A flat lead leaves a servo body that must stand hosing to IP66. This part seals the lead where it passes the wall and keeps it from bending sharply there.

Take the wall's outer face and the lead's axis as datum. The wall is 2.2 mm thick, with a notch 6.6 mm wide and 3.4 mm high, open at the bottom. A flat cover closes the notch from below, 1.8 mm under the lead's axis. A groove in the cover, 1 mm deep, crosses under the notch from 0.8 to 2 mm inward of the outer face; the rubber seal in it is 0.8 mm wide and 1.25 mm high, so it stands 0.25 mm proud and presses on what fills the notch. The cover's own wall reaches 2.8 mm inward from the same outer face. The lead has three round cores of 1.6 mm side by side at 1.65 mm pitch, and silicone may be used on it.

Outside, keep within 7 mm of the wall, so that the servo can still be tilted into its tray. The lead is threaded through before it is soldered. Air is -20 to 60 °C, with mud and grease about. 10,000 a year.

Chloroprene rubber stands weather and some grease, and a press mould with one side core forms the way for the lead.

The body is 7 x 3.6 mm in a notch of 6.6 x 3.4 mm, so it is squeezed both ways once the cover is closed. It has square corners there, to fill the notch. The core holes are 1.4 mm for 1.6 mm cores, joined by a flat slot; silicone fills the creases between the cores.

Flanges 0.9 mm thick on both sides of the wall stop it from being pulled through. The outer one stands 0.6 mm over all round. The inner one has no lower lip, because it must stand on the cover's wall.

A tapered nose reaches 5.7 mm out and spreads the lead's bend, within the 7 mm allowed.

The part in OpenSCAD (millimetres):

```openscad
// Grommet. The origin lies in the case's outer face, on the lead's axis.

$fn = 96;

EDGE_R = 0.3;
CASE_WALL = 2.2;
CORE_D = 1.6;
CORE_PITCH = 1.65;
GROMMET = [7, 3.6];
GROMMET_R = 0.6;
NOSE_L = 5.7;
NOSE_TAPER = 1;
FLANGE_OVER = 0.6;
FLANGE_T = 0.9;
LEAD_GRIP = 0.1;
eps = 0.01;

// The way through the grommet, tight on the flat lead; silicone fills the creases between its cores.
module lead_section() {
    for (i = [-1:1])
        translate([i * CORE_PITCH, 0])
            circle(CORE_D / 2 - LEAD_GRIP);
    square([2 * CORE_PITCH, CORE_D / 2], center = true);
}

module rounded_rectangle(size, r) {
    offset(r)
        square([size[0] - 2 * r, size[1] - 2 * r], center = true);
}

// Profiles stand in XZ at the given y; their extrusion runs towards -y.
module along(y) {
    translate([0, y, 0])
        rotate([90, 0, 0])
            children();
}

// One corner of the nose, tapered and rounded over at its tip.
module nose_corner() {
    steps = 24;
    arc_z = NOSE_L - EDGE_R;
    arc_x = GROMMET_R - arc_z * tan(NOSE_TAPER) - EDGE_R / cos(NOSE_TAPER);
    rotate_extrude()
        polygon(concat(
            [[0, 0], [GROMMET_R, 0]],
            [for (i = [0:steps])
                let (a = NOSE_TAPER + (90 - NOSE_TAPER) * i / steps)
                [arc_x + EDGE_R * cos(a), arc_z + EDGE_R * sin(a)]],
            [[0, NOSE_L]]
        ));
}

module nose() {
    hull()
        for (x = [-1, 1], y = [-1, 1])
            translate([x * (GROMMET[0] / 2 - GROMMET_R), y * (GROMMET[1] / 2 - GROMMET_R), 0])
                nose_corner();
}

difference() {
    union() {
        along(0)
            linear_extrude(CASE_WALL)
                square(GROMMET, center = true);
        along(0)
            mirror([0, 0, 1])
                nose();
        along(FLANGE_T)
            linear_extrude(FLANGE_T)
                rounded_rectangle([GROMMET[0] + 2 * FLANGE_OVER, GROMMET[1] + 2 * FLANGE_OVER], GROMMET_R);
        // the inner flange stands on the bottom cover's wall
        along(-CASE_WALL)
            linear_extrude(FLANGE_T)
                translate([0, FLANGE_OVER / 2])
                    rounded_rectangle([GROMMET[0] + 2 * FLANGE_OVER, GROMMET[1] + FLANGE_OVER], GROMMET_R);
    }
    along(NOSE_L + eps)
        linear_extrude(NOSE_L + CASE_WALL + FLANGE_T + 2 * eps)
            lead_section();
}
```
